Background: in a robot's wrist and neck a servo must tilt bodily inside a fork, with its own axis crossing the tilt axis. This part carries it. 60 a year.

Datum: the crossing point; tilt axis x, servo axis y.
- Servo: 40 mm across, 36 long, centred on the datum. At its rear face, y 18: four M3 threads, 7 deep, on a 31 mm circle at 45 degrees. A cable enters through its centre.
- Fork: inner faces at x ±26.2, each with a ball bearing of 4 mm bore on the tilt axis. Unhardened 4 × 10 mm steel pins to ISO 2338, outer ends at x ±31.2, are to sit fast in this part.
- Push rod: turns on an M3 shoulder screw, thread 4.5 long, seated at x 26, y 16, z 0. It pushes or pulls with up to 370 N at the ends of the tilt; its moment about the tilt axis is at most 4.8 N m.
- Tilt: 35 degrees each way. Stay within 34 mm of the tilt axis.

The servo fills the middle, so what remains is a U round it: two cheeks and a back. The cheeks stand 41 mm apart, 0.5 mm clear of the servo on each side, and end at x ±26, 0.2 mm inside the fork. That makes them 5.5 mm thick, enough for the rod screw's thread and for 4.8 mm of pin.

The pins are a press fit in 3.98 mm holes. Both are reamed in line, in one pass, since any offset would bind the bearings.

The back is 4 mm thick and 32 mm square, just enough for the servo's screws, with a 12 mm hole for the cable. Its corners stay 27 mm from the tilt axis.

Each cheek is 14 mm high. The rod's moment of 4.8 N m bends it with 27 MPa. The weakest spot is the back between its square and that cheek, only 14 × 4 mm: the same moment twists it with 78 MPa in shear, half of the 159 MPa at which the alloy yields. The part is milled from solid 6061-T6; a bent strip would not hold the pins in line.

The part in CadQuery (millimetres):

```python
"""Gimbal."""

import cadquery as cq

CLEAR = {2.5: 2.9, 3: 3.4, 4: 4.5, 5: 5.5, 6: 6.6, 8: 9}  # ISO 273, medium
SERVO_D = 40
SERVO_L = 36
SERVO_REAR = 31
GIMBAL_X = 26
CRANK = 16
TRUNNION_HOLE = 3.98

back = SERVO_L / 2

part = (
    cq.Workplane("YZ", origin=(-GIMBAL_X, 0, 0))
    .moveTo(0, 7)
    .threePointArc((-7, 0), (0, -7))
    .lineTo(back + 4, -7)
    .lineTo(back + 4, 7)
    .close()
    .extrude(2 * GIMBAL_X)
)

rear = cq.Workplane("XZ", origin=(0, back + 4, 0))
plate = rear.rect(32, 32).extrude(4).edges("|Y").fillet(5)
servo = cq.Workplane("XY").box(SERVO_D + 1, back + 20, 40).translate((0, (back - 20) / 2, 0))
part = part.union(plate).cut(servo)

part = part.cut(rear.polarArray(SERVO_REAR / 2, 45, 360, 4).circle(CLEAR[3] / 2).extrude(4))
part = part.cut(rear.circle(12 / 2).extrude(4))

# reamed H7: the ISO 2338 m6 trunnions are 0.012 to 0.032 tight
part = part.cut(
    cq.Workplane("YZ", origin=(-GIMBAL_X, 0, 0)).circle(TRUNNION_HOLE / 2).extrude(2 * GIMBAL_X)
)
part = part.cut(
    cq.Workplane("YZ", origin=(SERVO_D / 2, CRANK, 0)).circle(3 / 2).extrude(GIMBAL_X - SERVO_D / 2)
)

result = part
```
